This part keeps a foot stirrup's pivot pin from pulling out of its carriage, and turns with the pin as the foot tilts. The pin, 13.95 mm in diameter, ends in a flat face with an M5 thread 11 mm deep on its axis; 0.4 mm below that face lies the flange of a bronze bush, 26 mm outside and open to 15.6 mm at its chamfer, in a round recess of 26 mm. Behind the pin's face there is 5.6 mm of room before a fixed electronics tray, the axial pull is about 50 N, and 20 are needed a year.

The disc must reach over the bush's flange yet turn freely in its recess. At 22 mm it overlaps the flange by 3.2 mm all round and clears the recess by 2 mm. It is clamped on the pin's end, not on the bush, so the 0.4 mm of float remains however hard the screw is tightened.

Room behind is short, so the M5 screw is countersunk and ends flush. The countersink is 2.85 mm deep; a thickness of 3.5 mm leaves a short straight hole below it and 2.1 mm to the tray. An M5 x 12 screw then has 8.5 mm of thread in the pin.

It is turned from C45 bar, drilled, countersunk and parted off in one chucking, so hole and rim run true. The outer edge has a 0.4 mm chamfer.

The model, in CadQuery:

```python
"""Pivot washer."""

import cadquery as cq

CLEAR = {3: 3.4, 4: 4.5, 5: 5.5}
SUNK_HEAD = {3: 6.72, 4: 8.96, 5: 11.2}  # ISO 10642
CHAMFER = 0.4
WASHER_D, WASHER_T = 22, 3.5

washer = (
    cq.Workplane("XY")
    .circle(WASHER_D / 2)
    .extrude(WASHER_T)
    .faces(">Z")
    .edges()
    .chamfer(CHAMFER)
    .faces(">Z")
    .workplane()
    .cskHole(CLEAR[5], SUNK_HEAD[5], 90)
)

result = washer
```
